An aircraft has two ailerons, each closed by an upper and a lower skin, which makes 48 skins a year. The datum is the hinge line at the aileron's middle. The outside is fixed by the wing: a nose of 10 mm radius round the hinge line, then flat to a trailing edge 95 mm aft. The bay is 1,003 mm long. Hinge arms 6 mm thick come in from the front at the middle and 413.5 mm to each side, and may shift by up to 2.25 mm each way as the aileron grows with the heat. At one outer hinge a 6 mm wide horn leaves the lower side, its foot reaching 20 mm aft. The aileron turns ±20° and bears about 115 N of air load at 160 km/h.

At 48 a year it pays to make one skin that fits everywhere. The section is symmetrical and the hinges are evenly placed, so the same piece serves above and below, left and right, from one tool.

It is vacuum-formed in ASA, 1 mm thick. The shape is a quarter-round nose running into a flat, which leaves the tool freely. The skin ends 0.08 mm short of the middle plane, so two of them meet at nose and trailing edge without riding on each other. It is 996.8 mm long and leaves room at both ends of the bay.

Three notches open the nose. They are 11 mm wide: the arm's 6 mm and twice 2.25 mm of shift make 10.5. They reach 26 mm behind the hinge line, so that the horn's foot passes too. All three are alike, although only one has a horn, since otherwise the skin would be handed.

CAD program (CadQuery, mm):

```python
"""Aileron skin."""

import math
import cadquery as cq

THIN_SKIN = 1
BOND, BUTT = 0.1, 0.08  # bond line; what a skin's edge stands back from a seam
FLAP_CHORD = 95
FLAP_NOSE = 10
AILERON = (1300, 2297, 85)
NOTCH = (11, 26)


def flap_side(sink=0, end=FLAP_CHORD):
    """One side of a control surface, round its hinge line."""
    slope, r = math.asin((FLAP_NOSE - THIN_SKIN - BOND) / FLAP_CHORD), FLAP_NOSE - sink
    first, last = math.asin(BUTT / r), math.pi / 2 + slope
    return [*((-r * math.cos(a), r * math.sin(a)) for a in (first, (first + last) / 2, last)), (end, (r - end * math.sin(slope)) / math.cos(slope))]


def skin(start, stop):
    """One formed skin between two stations."""
    outer, inner = flap_side(), flap_side(THIN_SKIN)
    return (
        cq.Workplane("XZ", origin=(0, stop - BOND, 0))
        .moveTo(*outer[0])
        .threePointArc(outer[1], outer[2])
        .lineTo(*outer[3])
        .lineTo(*inner[3])
        .lineTo(*inner[2])
        .threePointArc(inner[1], inner[0])
        .close()
        .extrude(stop - start - 2 * BOND)
    )


def stations_of(surface):
    start, stop, inset = surface
    return start + inset, (start + stop) / 2, stop - inset


def notches(surface):
    middle = (surface[0] + surface[1]) / 2
    return (
        cq.Workplane("XY", origin=(0, 0, -1))
        .pushPoints([(0, y - middle) for y in stations_of(surface)])
        .slot2D(2 * NOTCH[1], NOTCH[0])
        .extrude(20)
    )


surface = AILERON

half = (surface[1] - surface[0]) / 2
result = skin(-half, half).cut(notches(surface))
```
